Design the left side of a small outdoor rover's electronics housing; we need ten a year. Measure x rearward from mid-wheelbase and z up from the floor. The outer face lies 123 mm from the centre plane, from x −156 to 166. The roof's underside is at z 188 and falls at 20° ahead of x −20.

- Floor: M3 screws from below at x −120, −60 and 60, 113 mm from centre.
- End walls' flanges, inside: M3 at (−143.5, 37), (−143.5, 124), (155, 79), (155, 172).
- Roof, lapping outside to 12.5 mm below its underside: M3 at (−5, 181.5).
- 12 mm switch at (71, 65); 6.35 mm antenna socket at (−110, 35).
- Four 3 mm motor wires leave at x 10, z 20; a 6.5 mm cable and three thin wires at x 111, below z 13.

A pull on the motor wires mustn't reach the boards. Expect showers, and a 100 N hand on the roof.

Ten a year and a flat shape with many holes point to laser-cut sheet with one line of bends. I use 1 mm aluminium, powder-coated against the weather.

The lower edge turns inwards as feet that reach 16 mm in from the outer face, so the floor's screws enter from below. The feet and the roof's screw point have 4.2 mm holes for clinch nuts, because nobody can hold a loose nut in a closed box. The end walls' screws pass through 3.4 mm holes.

The wires leave through two round-topped notches, 16 mm wide and 28 and 17 mm high. They are open at the bottom, so the wall lifts off without threading wires back through it. Their bare 1 mm edges would chafe the wires, so I ask the liners' designer for a plastic one in each notch, 1 mm thick and open at the bottom too, bonded to the wall's inside before the wires go in. Its collar is 15.5 mm wide and stands 0.4 mm out of the wall's outer face, and its flange reaches 3 mm past the notch's edge. Its legs end 5.5 mm below the centre of the round top, at z 14.5 and 3.5, clear of the feet's bends, which end at z 2. It leaves 13.5 mm of width, and four motor wires side by side take 12 mm. The feet are interrupted there and mitred at the ends to clear the end walls' feet.

Above the front notch, two 5 mm holes 18 mm apart take a cable tie that grips the motor wires inside. The top edge stands 1.2 mm below the level roof and follows its slope, so the roof never rocks on it.

The model, in CadQuery, without the liners, which are separate pieces:

```python
"""Left wall."""

import math
import cadquery as cq


def tan(degrees):
    return math.tan(math.radians(degrees))


CLEAR_M3 = 3.4
CLINCH_HOLE = 4.2
NOSE_X, TAIL_X, BODY_Y, ROOF_H, RIDGE_X, ROOF_SLOPE = -156, 166, 123, 189, -20, 20
WALL_T = 1
ROOF_GAP = 2.2
WALL_FOOT = 16
NOSE_SCREWS_AT, TAIL_SCREWS_AT = [(-143.5, 37), (-143.5, 124)], [(155, 79), (155, 172)]
ROOF_SCREW_X = -5
ROOF_SCREW_H = 181.5
SIDE_FOOT_XS, SIDE_FOOT_Y = (-120, -60, 60), 113
NOTCH_X, REAR_NOTCH_X, NOTCH_W = 10, 111, 16
NOTCHES = [(NOTCH_X, 28), (REAR_NOTCH_X, 17)]  # place and height
WALL_TIE_AT, WALL_TIE_PITCH, TIE_HOLE = (15, 52), 18, 5
MAIN_SWITCH_AT = (71, 65)
ANTENNA_AT = (-110, 35)


def wall_top(x):
    """The height of the walls under the roof."""
    return ROOF_H - ROOF_GAP - max(0, RIDGE_X - x) * tan(ROOF_SLOPE)


t = WALL_T
ends = [NOSE_X, *[x + k * NOTCH_W / 2 for x, _ in NOTCHES for k in (-1, 1)], TAIL_X]

wall = (
    cq.Workplane("XZ", origin=(0, -BODY_Y, 0))
    .polyline([
        (NOSE_X, 2 * t),
        (TAIL_X, 2 * t),
        (TAIL_X, wall_top(TAIL_X)),
        (RIDGE_X, wall_top(RIDGE_X)),
        (NOSE_X, wall_top(NOSE_X)),
    ])
    .close()
    .pushPoints([(WALL_TIE_AT[0] + k * WALL_TIE_PITCH / 2, WALL_TIE_AT[1]) for k in (-1, 1)])
    .circle(TIE_HOLE / 2)
    .pushPoints(NOSE_SCREWS_AT + TAIL_SCREWS_AT)
    .circle(CLEAR_M3 / 2)
    .pushPoints([(ROOF_SCREW_X, ROOF_SCREW_H)])
    .circle(CLINCH_HOLE / 2)
    .pushPoints([MAIN_SWITCH_AT])
    .circle(12.2 / 2)
    .pushPoints([ANTENNA_AT])
    .circle(6.5 / 2)  # SMA bulkhead socket
    .extrude(-t)
)
for x, height in NOTCHES:
    wall = wall.cut(
        cq.Workplane("XZ", origin=(x, -BODY_Y, 0)).slot2D(2 * height, NOTCH_W, 90).extrude(-t)
    )

for a, b in zip(ends[::2], ends[1::2]):  # feet, mitred at the corners
    edge, root = -(BODY_Y - WALL_FOOT), -(BODY_Y - 2 * t)
    bend = (
        cq.Workplane("XY", origin=(a, root, 2 * t))
        .moveTo(0, -2 * t)
        .rect(b - a, t, centered=False)
        .revolve(90, (0, 0, 0), (1, 0, 0))
    )
    foot = (
        cq.Workplane("XY")
        .polyline([
            (a, root),
            (b, root),
            (min(b, TAIL_X - WALL_FOOT), edge),
            (max(a, NOSE_X + WALL_FOOT), edge),
        ])
        .close()
        .extrude(t)
        .edges("|Z and >Y")
        .fillet(2)
    )
    wall = wall.union(bend).union(foot)

wall = wall.cut(
    cq.Workplane("XY")
    .pushPoints([(x, -SIDE_FOOT_Y) for x in SIDE_FOOT_XS])
    .circle(CLINCH_HOLE / 2)
    .extrude(t)
)

result = wall
```
